Needed: the ring on the rear of a machine-wound stator, under the coils' end turns and the board that joins them. 30,000 a year, class F, soldered and varnished in place. Datum: the stack's end face and axis, 0° on a tooth.

- Stack: bore 31 mm; twelve teeth 4.4 wide; slot bottoms 24.9 from the axis; 1.2 mm holes at radius 26.7, at 0, 90, 180 and 270°.
- Slot liners stand 1.5 out of the stack.
- Coils: wire 0.8 over its enamel; the first turn bends round the tooth at 2.8 radius; end turns rise to 7.4 and must stay out of the bore.
- Each coil's two ends must stand upright 25.9 out along its tooth, 2.8 to one side and 4.9 to the other. They end at 9.9.
- Board: 1.6 thick, to lie above the end turns and fit one way only. It has notches of 1.8 radius, centred at radius 27.8, at 87.6, 207.6 and 297.6°.
- Housing bore: 56.

Twenty-four wire ends have to meet twenty-four holes, so this ring is a jig as well as an insulator. Glass-filled PPS stands the soldering and class F, and injection moulding gives the fine channels.

The ring is 55.6 mm across and 7.6 high, which keeps the board 0.2 mm above the end turns. Over each tooth lies a saddle, rounded by 2.1 mm because the first turn bends in a half circle. A cheek at its inner end keeps the wire out of the bore. The walls follow the slot's outline, so the liners' ends lie inside them.

The channels are 0.77 mm wide and grip the 0.8 mm wire upright. Three lugs at uneven angles key the board. They stand 3 mm above the ring and the wire ends only 2.3, so the board is guided before the first end enters. Four tapered pegs, 1.5 mm long, place the ring on the stack.

The model, in build123d:

```python
"""Terminal insulator."""

import math
from build123d import *

DRAFT = 1
FINE_DRAFT = 0.5
QUARTERS = (0, 90, 180, 270)
TEETH = 12
TOOTH_ANGLE = 360 / TEETH
STATOR_INNER_D = 31
TOOTH_W = 4.4
SLOT_TOP = 16.4
SLOT_BOTTOM = 24.9
SLOT_BOTTOM_R = 10
SLOT_OPENING = 2.2  # for a carbide winding needle 1.6 wide
PEG_R = 26.7
PEG_D = 1.1
PEG_L = 1.5
STACK_ANGLE = -TOOTH_ANGLE  # the ring's zero, counted from the board's own zero, as BOARD_LUG_ANGLES are
LINER_CUFF = 1.5
TERMINAL_D = 55.6
TERMINAL_H = 7.6
SADDLE_R = 2.1
CHANNEL_W = 0.77  # grips the wire, which is 0.8 over its enamel
CHANNEL_FROM = 1.5
BOARD_LUG = (1.2, 2, 3)
BOARD_LUG_R = 27
BOARD_LUG_ANGLES = [angle - 2.4 for angle in (60, 180, 270)]
WIRE_PITCH = 0.8
LAYER_PITCH = WIRE_PITCH * math.sin(math.radians(60))
LAYER_TURNS = (10, 8, 5, 1)  # the layers nest, and leave a lane of 1.9 between the coils for the needle
WIRE_SEAT = 0.62  # from the iron to the middle of a wire that lies on the liner
FIRST_TURN = SLOT_BOTTOM - WIRE_SEAT
FIRST_LAYER = TOOTH_W / 2 + WIRE_SEAT
TURN_AT = LINER_CUFF - 0.4  # the end turns begin this far beyond the stack
LEAD_AT = 25.9
DOWN = (Align.CENTER, Align.CENTER, Align.MAX)


def turned(point, angle):
    c, s = math.cos(math.radians(angle)), math.sin(math.radians(angle))
    return (point[0] * c - point[1] * s, point[0] * s + point[1] * c)


def polar(radius, angle):
    return turned((radius, 0), angle)


def lean(height, angle=DRAFT):
    return height * math.tan(math.radians(angle))


def shape(corners, plane=Plane.XY):
    """A sketch through the corners; a third number rounds that corner."""
    ring = list(zip(corners, [*corners[1:], corners[0]]))
    if sum(a[0] * b[1] - b[0] * a[1] for a, b in ring) < 0:
        corners = corners[::-1]
    with BuildSketch(plane) as sketch:
        Polygon(*[corner[:2] for corner in corners], align=None)
        for x, y, radius in (corner for corner in corners if len(corner) == 3):
            fillet(sketch.vertices().sort_by_distance((x, y, 0))[0], radius)
    return sketch.sketch


PEGS = [polar(PEG_R, a) for a in QUARTERS]


def slot_side(inset=0):
    """One side of a slot that lies along x: the tip and the root of the tooth's shoe, the slot's corner and the middle of its bottom."""
    half = TOOTH_ANGLE / 2
    top, side, bottom = SLOT_TOP + inset, TOOTH_W / 2 + inset, SLOT_BOTTOM - inset
    root = side / math.cos(math.radians(half)) - lean(top, half)
    return [(top, -SLOT_OPENING / 2), (top, root), turned((bottom, side), -half), turned((bottom, lean(bottom, half)), -half)]


def insulator_ring(outer_d, height):
    """The ring without its channels and lugs. It follows the stack's outline, so that the liners' cuffs lie inside it."""
    tip, root = (turned(p, TOOTH_ANGLE / 2) for p in slot_side()[:2])
    mouth = polar(STATOR_INNER_D / 2, TOOTH_ANGLE / 2 - math.degrees(math.asin(SLOT_OPENING / STATOR_INNER_D)))
    top = TURN_AT + FIRST_LAYER - WIRE_PITCH / 2
    foot, crest = TOOTH_W / 2, TOOTH_W / 2 - lean(top, FINE_DRAFT)
    # on each tooth a saddle for the end turns, and a cheek that keeps them out of the bore
    with BuildPart() as tooth:
        with BuildSketch():
            with BuildLine():
                back = Polyline(*[(x, -y) for x, y in (mouth, tip, root)], root, tip, mouth)
                ThreePointArc(back @ 1, (STATOR_INNER_D / 2, 0), back @ 0)
            make_face()
        extrude(amount=height, taper=FINE_DRAFT)
        saddle = shape([(-foot, 0), (foot, 0), (crest, top, SADDLE_R), (-crest, top, SADDLE_R)], Plane.YZ.offset(root[0] - 0.3))
        extrude(saddle, amount=SLOT_BOTTOM - root[0] + 0.6)
    with BuildPart() as ring:
        with BuildSketch():
            Circle(outer_d / 2)
        extrude(amount=height, taper=FINE_DRAFT)
        with BuildSketch():
            RegularPolygon(SLOT_BOTTOM, TEETH, major_radius=False, rotation=TOOTH_ANGLE / 2)
            fillet(vertices(), SLOT_BOTTOM_R)
        extrude(amount=height, taper=-FINE_DRAFT, mode=Mode.SUBTRACT)
        with PolarLocations(0, TEETH):
            add(tooth.part)
        with Locations(*PEGS):
            Cone(PEG_D / 2 - 0.05, PEG_D / 2, PEG_L, align=DOWN)
    return ring.part


def coil_places():
    """Where the wire lies beside the tooth, turn by turn: along the tooth, across it, and the layer."""
    places = []
    for layer, count in enumerate(LAYER_TURNS):
        row = [(FIRST_TURN - (k + layer % 2 / 2) * WIRE_PITCH, FIRST_LAYER + layer * LAYER_PITCH, layer) for k in range(count)]
        places += row[::-1] if layer % 2 else row
    return places


def coil_leads():
    """Where the start and the finish stand in the terminal insulator."""
    first, last = coil_places()[0], coil_places()[-1]
    return [(LEAD_AT, first[1]), (LEAD_AT, -last[1])]


with BuildPart() as insulator:
    add(insulator_ring(TERMINAL_D, TERMINAL_H))
    # channels into which the needle lays each coil's two ends; they hold them upright, under the board's holes
    with BuildSketch(Plane.XY.offset(CHANNEL_FROM)):
        with PolarLocations(0, TEETH), Locations(*[(x - 0.5, y) for x, y in coil_leads()]):
            SlotCenterToCenter(1, CHANNEL_W)
    extrude(amount=TERMINAL_H, mode=Mode.SUBTRACT)
    # lugs that key the connection board, and guide it before the wire ends enter
    with BuildSketch(Plane.XY.offset(TERMINAL_H)):
        for angle in BOARD_LUG_ANGLES:
            with Locations(polar(BOARD_LUG_R, angle - STACK_ANGLE)):
                Rectangle(*BOARD_LUG[:2], rotation=angle - STACK_ANGLE)
    extrude(amount=BOARD_LUG[2], taper=2 * DRAFT)

result = insulator.part
```
